At the top of a lifting ram this block holds the upper end of a 16 mm ball screw, whose drive can push and pull with 1,440 N. From the screw's axis and the ram body's top face, the body spans x −34 to 15 and y ±40, with M5 threads at x −26, y ±33.5 and x −4, y ±31; the screw's shoulder lies at z = 8 and carries two bearings 28 mm across and 16 high together; a motor housing above clamps their outer rings through a 1.8 mm spigot and a 0.2 mm shim; and a stop tube's 26 mm spigot, 5 long, is pressed in from below. A fixed plate passes at x = 38, and 20 are needed a year.

The stack sets the height: 8 mm to the shoulder, 16 of bearings and 2 for spigot and shim make 26. I mill the block from 6061 plate, 64 × 80 mm, in line with the ram's front and sides and 8 mm short of the fixed plate.

The bearings sit in a 28 mm bore, 18 deep, against a lip with a 23 mm hole. That hole clears the screw while the lip still supports the outer ring. Since the bore is open at the top, the motor housing can close it and do the clamping.

The stop tube's seat cuts into the lip from below and leaves it 2.5 mm thick. Pushed down with 1,440 N, it shears over π × 26 × 2.5 = 204 mm², which is 7 MPa.

Four plain 5.5 mm holes let long screws pass from the motor housing into the ram's body, so this block needs no threads.

The part in build123d (millimetres):

```python
"""Z bearing block."""

from functools import cache
from typing import NamedTuple
from build123d import *

PITCH = {3: 0.5, 4: 0.7, 5: 0.8, 6: 1, 8: 1.25, 12: 1.75}
CORE = {3: 2.5, 4: 3.3, 5: 4.2, 6: 5, 8: 6.8, 12: 10.2}  # tap drills
CLEARANCE = {3: 3.4, 4: 4.5, 5: 5.5, 6: 6.6, 8: 9}
COUNTERBORE = {4: 7.5, 5: 9, 6: 11}
LEAD_IN = 0.5
Z = Vector(0, 0, 1)
BOTH = (-1, 1)
HANG = (Align.CENTER, Align.CENTER, Align.MAX)


class Holes(NamedTuple):
    """Like holes: their mouths, the way into the piece, and their sizes."""

    at: list
    way: Vector
    d: float
    depth: float
    kind: str = "drilled"  # drilled, tapped, port (an extruded core, tapped) or reamed
    through: bool = True
    head_d: float = 0  # counterbore or countersink
    head_depth: float = 0

    @property
    def drilled_depth(self):
        if self.through or self.kind == "port":
            return self.depth
        return self.depth + (1 if self.kind == "reamed" else 3 * PITCH[self.d])


def clear(m, depth, way, at, counterbore=0):
    return Holes(at, way, CLEARANCE[m], depth, head_d=COUNTERBORE[m] if counterbore else 0, head_depth=counterbore)


def pm(*sizes):
    """Each size, to both sides of the middle."""
    return sorted(side * size for size in sizes for side in BOTH)


Z_BODY_W = 80
Z_BODY_FRONT = -34
Z_PORTS = [(x, y) for x, at in ((-26, 33.5), (-4, 31)) for y in pm(at)]
TOP_BLOCK_T = 26
TOP_BLOCK_LIP = 8
TOP_BLOCK_LIP_D = 23
Z_HOUSING_REAR = 30
FIXED_D = 12
FLOAT_D = 10
FIXED_BEARING, FLOAT_BEARING = (FIXED_D, 28, 8), (FLOAT_D, 26, 8)  # 7001 and 6000
STOP_SPIGOT_D = FLOAT_BEARING[1]
STOP_SPIGOT = 5


def drill(*groups):
    """Cuts the holes into the piece that is being built."""
    for holes in groups:
        with Locations(*[Plane(mouth, z_dir=-holes.way) for mouth in holes.at]):
            Cylinder(holes.d / 2, holes.depth, align=HANG, mode=Mode.SUBTRACT)
            if holes.drilled_depth > holes.depth:
                core = CORE[holes.d] if holes.kind == "tapped" else holes.d - 0.2
                Cylinder(core / 2, holes.drilled_depth, align=HANG, mode=Mode.SUBTRACT)
            if holes.head_depth:
                Cylinder(holes.head_d / 2, holes.head_depth, align=HANG, mode=Mode.SUBTRACT)
            elif holes.head_d:
                Cone(holes.d / 2, holes.head_d / 2, (holes.head_d - holes.d) / 2, align=HANG, mode=Mode.SUBTRACT)


def seat(mouth, way, d, depth):
    """Cuts a bore with a lead-in."""
    with Locations(Plane(mouth, z_dir=-way)):
        Cylinder(d / 2, depth, align=HANG, mode=Mode.SUBTRACT)
        Cone(d / 2, d / 2 + LEAD_IN, LEAD_IN, align=HANG, mode=Mode.SUBTRACT)


def ram_outline(rear):
    with BuildSketch() as plan:
        with Locations(((Z_BODY_FRONT + rear) / 2, 0)):
            RectangleRounded(rear - Z_BODY_FRONT, Z_BODY_W, 2)
    return plan.sketch


TOP_BLOCK_SCREWS = clear(5, TOP_BLOCK_T, -Z, [(x, y, TOP_BLOCK_T) for x, y in Z_PORTS])


@cache
def make_z_bearing_block():
    with BuildPart() as block:
        extrude(ram_outline(Z_HOUSING_REAR), TOP_BLOCK_T, dir=Z)
        Hole(TOP_BLOCK_LIP_D / 2)
        seat((0, 0, TOP_BLOCK_T), -Z, FIXED_BEARING[1], TOP_BLOCK_T - TOP_BLOCK_LIP)
        seat((0, 0, 0), Z, STOP_SPIGOT_D, STOP_SPIGOT + LEAD_IN)
        drill(TOP_BLOCK_SCREWS)
    return block.part


result = make_z_bearing_block()
```
